At each end of a rotary actuator's swing, this rack carries the load's energy from the pinion into a shock absorber. The datum is the pinion's axis, at the middle of the rack's travel.

It slides in a 19 mm hard anodised bore, whose axis is parallel to the travel and 13.5 mm below the pinion's. The pinion has 17 teeth, module 1, 20°, and points a tooth straight down at mid-travel. Normal travel is ±13.35 mm, ±14.1 mm at the widest setting.

The absorbers' 12.7 mm buttons lie on the bore's axis, first touched 46.5 mm from the datum in the normal setting. They have 6.35 mm of stroke, must not bottom, and push back with 1.21 kN. They close the bore's ends, so trapped air needs a way out.

At assembly one plate sets this rack and another, which ends at ±39 mm, to mid-travel together. 1,500 a year.

Repeated blows on both teeth and ends ask for hard steel: 42CrMo4, turned, toothed, induction hardened and ground between centres to 18.9 mm. That leaves 0.1 mm in the bore before its hard coat, and 0.075 mm after it.

The length is 78 mm, equal to the other rack, so a straight plate can set both. At normal travel the end then pushes the button in by 5.85 mm and leaves 0.5 mm of its stroke.

A flat at the tooth tips, 7.5 mm below the pinion's axis, runs the whole length. It opens a channel up to 3.5 mm high along the bore, through which air leaves the ends.

The teeth are 16 mm wide at the pitch line. Their root stress is about 1,210 / (16 × 1 × 0.48) = 160 MPa. There are 23 gaps, an odd number, so that one sits at the middle and takes the pinion's downward tooth. A drilled mark shows that middle for timing.

The model, in build123d:

```python
"""Lower rack. Carries the load's energy from the pinion to the absorbers. Its flat runs through, and vents the rooms at its ends.

The origin is on the pinion's axis at mid-travel: +x is up, y runs along the travel and z along the pinion's axis.
"""

from math import pi, radians, tan
from build123d import *

MODULE, TEETH = 1, 17
PRESSURE_ANGLE, BACKLASH = 20, 0.08  # off each member's teeth
PITCH_R, TOOTH_PITCH = MODULE * TEETH / 2, pi * MODULE
RACK_TIP_X, RACK_ROOT_X = PITCH_R - MODULE, PITCH_R + 1.25 * MODULE
BODY_L = 143.5
LEAD_IN = 0.4
LOWER_BORE_D, LOWER_X = 19, -13.5
RACK_L = 78
LOWER_RACK_D = LOWER_BORE_D - 0.1  # teeth 16 wide at the pitch line; the hard coat takes 0.025 of its play
LOWER_GAPS = 23  # more than the travel takes, so that with the stops off for service the pinion can wind the rack further
LOWER_RACK_L = RACK_L
MARK_D = 2
MARK_DEPTH = 0.6
CENTRE_D = 3
CENTRE_DEPTH = CENTRE_D / 2 / tan(radians(30))
DOWN = (Align.CENTER, Align.CENTER, Align.MAX)


def on_face(normal, *points):
    """Places on a face, each with its z along the face's outward normal."""
    return Locations(*[Plane(origin=point, z_dir=normal).location for point in points])


def sink(d, depth):
    """A flat-bottomed hole at each current place."""
    Cylinder(d / 2, depth, align=DOWN, mode=Mode.SUBTRACT)


def lead_in(d, depth=LEAD_IN, angle=45):
    """A chamfer on the mouth of the hole at each current place."""
    Cone(d / 2, d / 2 + depth * tan(radians(angle)), depth, align=DOWN, mode=Mode.SUBTRACT)


def rack_gaps(count, side):
    """The gaps of a rack on that side of the pinion, centred on it."""
    def half(x):
        return (TOOTH_PITCH / 2 + BACKLASH) / 2 + (PITCH_R - x) * tan(radians(PRESSURE_ANGLE))

    mouth = RACK_TIP_X - 0.2
    corners = [(mouth, -half(mouth)), (RACK_ROOT_X, -half(RACK_ROOT_X)), (RACK_ROOT_X, half(RACK_ROOT_X)), (mouth, half(mouth))]
    with BuildSketch(mode=Mode.PRIVATE) as gaps:
        with GridLocations(0, TOOTH_PITCH, 1, count):
            Polygon(*[(side * x, side * y) for x, y in corners], align=None)
    return gaps.sketch


with BuildPart() as rack:
    with Locations((LOWER_X, 0, 0)):
        Cylinder(LOWER_RACK_D / 2, LOWER_RACK_L, rotation=(90, 0, 0))
    chamfer(rack.edges().filter_by(GeomType.CIRCLE), 2 * LEAD_IN)
    Box(2 * RACK_TIP_X, BODY_L, LOWER_BORE_D, mode=Mode.SUBTRACT)
    for end in (-1, 1):
        with on_face((0, end, 0), (LOWER_X, end * LOWER_RACK_L / 2, 0)):
            lead_in(0, CENTRE_DEPTH, 30)  # centre holes for grinding
    extrude(rack_gaps(LOWER_GAPS, -1), LOWER_BORE_D, both=True, mode=Mode.SUBTRACT)
    with Locations((LOWER_X, 0, LOWER_RACK_D / 2)):
        sink(MARK_D, MARK_DEPTH)

result = rack.part
```
